Under the sloping deck of a bench instrument hangs a level block with high-voltage contacts. Its front is already supported. This part ties its rear to the deck, and there must be no screw through the deck's visible face.

Take the axis of the block's rear screw, at the block's level top, as datum. The deck's underside is 22.1 mm above that point and rises rearward at 25 degrees. The deck is 3 mm ABS sheet, painted only on the outside. A 2.9 mm tapping screw comes up through the block and stands 8 mm proud. The block's top begins 8.5 mm ahead of the axis and ends 19 mm behind it. Bare contacts at up to 3,000 V start 20.5 mm to the left and right.

Four sprung contacts push the block up with 1.7 N each, about 7 N together, whenever the guard is shut. The room is at 5 to 40 °C. One per instrument, 300 a year.

What is needed is a wedge between a level face and a 25 degree one. I make it of flame-retardant ABS, because solvent cement then joins it to the ABS deck and nothing shows outside.

It is sawn from a bevelled strip, so the only other work is one drilled hole. The wedge is 16 mm deep from front to rear, 18.4 mm tall at its front and 25.9 mm at its rear. Its front edge stays 0.5 mm inside the block's.

At 20 mm long it ends 10.5 mm short of the live contacts on each side. The sloping face gives 20 × 17.7 = 353 mm² for the cement. The contacts' 7 N pushes the wedge against the deck, so in use the joint is mostly pressed together.

The 2.4 mm hole lets the 2.9 mm screw cut its own thread over 8 mm, so no insert is needed. It runs right through.

CAD program (build123d, mm):

```python
"""Carrier cleat."""

from build123d import *

SLOPE = 25
BLOCK = 16
PILOT = 2.4
RIM = Plane.XY.rotated((SLOPE, 0, 0))
CARRIER_Z = (-10.5, 10.5)
CARRIER_CLEAT_Y = 70
CARRIER_CLEAT_L = 20


def level(plane, y):
    """Height of a sloping plane at y."""
    return plane.origin.Z + (y - plane.origin.Y) * plane.y_dir.Z / plane.y_dir.Y


CARRIER_CLEAT = [(-BLOCK / 2, 0), (BLOCK / 2, 0), *[(y, level(RIM, CARRIER_CLEAT_Y + y) - CARRIER_Z[1]) for y in (BLOCK / 2, -BLOCK / 2)]]

with BuildPart() as cleat:
    with BuildSketch(Plane.YZ):
        Polygon(*CARRIER_CLEAT, align=None)
    extrude(amount=CARRIER_CLEAT_L / 2, both=True)
    Hole(PILOT / 2)

result = cleat.part
```
